A moving blade runs along a slot in a hot wall, between two soft sealing lips that springs press together. Each lip lies on the wall in a channel 8 mm deep, open on the side away from the wall, and this part closes that side. It must keep the lip in without pinching it, because the lip has to follow its spring and be slid out lengthwise for renewal.

Sideways from the seam, the lip and its spring take up the first 13 mm, and a rib 8 mm high and 8 mm wide follows. The lip is 423 mm long. The blade is 4 mm thick, but from 11.5 mm above the wall its carrier reaches 8 mm to the side. Heaters begin 25 mm from the seam. Some ribs are aluminium, some stainless, and they run at about 150 °C among nylon powder. We use 6,000 a year.

The lip's spring pushes sideways against the rib, so this strip carries almost nothing. It only has to stay flat and out of the way. I cut it from 2 mm 304 stainless by laser, with no bends.

It sits on the rib's 8 mm top, so the channel keeps its full depth however hard the screws are tightened. Its top is 10 mm above the wall, 1.5 mm under the blade's carrier. It runs from 5 to 21 mm off the seam: 3 mm clear of the blade's flank, over the outer 8 of the 13 mm that lip and spring take up, and flush with the rib's outer side. At 422 mm it is 1 mm shorter than the lip.

Five M3 screws, 97 mm apart, go into the middle of the rib. An aluminium rib outgrows the strip by 194 × 6.5e-6 × 130 = 0.16 mm at the end screws, and the 3.4 mm holes allow 0.2 mm.

CAD program (FreeCAD, mm):

```python
"""Seal strip. Screwed down hard on its rib, it keeps a lip against the wall and leaves it free to follow its spring.

x is measured sideways from the seam, y away from the wall, and z along the lip from its middle.
y = 0 lies 4 mm above the wall, at half the channel's depth.
"""

import FreeCAD as App
import Part
from FreeCAD import Vector

GAP = 0.5  # the strip stops this far short of the lip at each end
LIP_T = 8
LIP_FACING_T = 0.5
LIP_W = 8
LIP_CARRIER_T = 1.5
LIP_SPRING_H = 3
LIP_ROOM = LIP_FACING_T + LIP_W + LIP_CARRIER_T + LIP_SPRING_H
CASE_TOP = -20
PEEK_WASHER_T = 3
SLEEVE_TOP = CASE_TOP + PEEK_WASHER_T
SLOT_END = -420
SLOT_SEAL_Z = (SLOT_END - 20, SLEEVE_TOP)
LIP_L = SLOT_SEAL_Z[1] - SLOT_SEAL_Z[0]
RIB_X = (LIP_ROOM, LIP_ROOM + 8)
STRIP_T = 2
STRIP_EDGE = 5
STRIP_STEPS = [k * 97 for k in range(-2, 3)]
Y = Vector(0, 1, 0)


def mid(span):
    return sum(span) / 2


CLEARANCE = 3.4  # M3

STRIP_SCREWS = [Vector(mid(RIB_X), LIP_T / 2 + STRIP_T, z) for z in STRIP_STEPS]

length = LIP_L - 2 * GAP
strip = Part.makeBox(RIB_X[1] - STRIP_EDGE, STRIP_T, length, Vector(STRIP_EDGE, LIP_T / 2, -length / 2))
holes = [Part.makeCylinder(CLEARANCE / 2, STRIP_T + 2, p + Y, -Y) for p in STRIP_SCREWS]
strip = strip.cut(holes)

result = strip
Part.show(result)
```
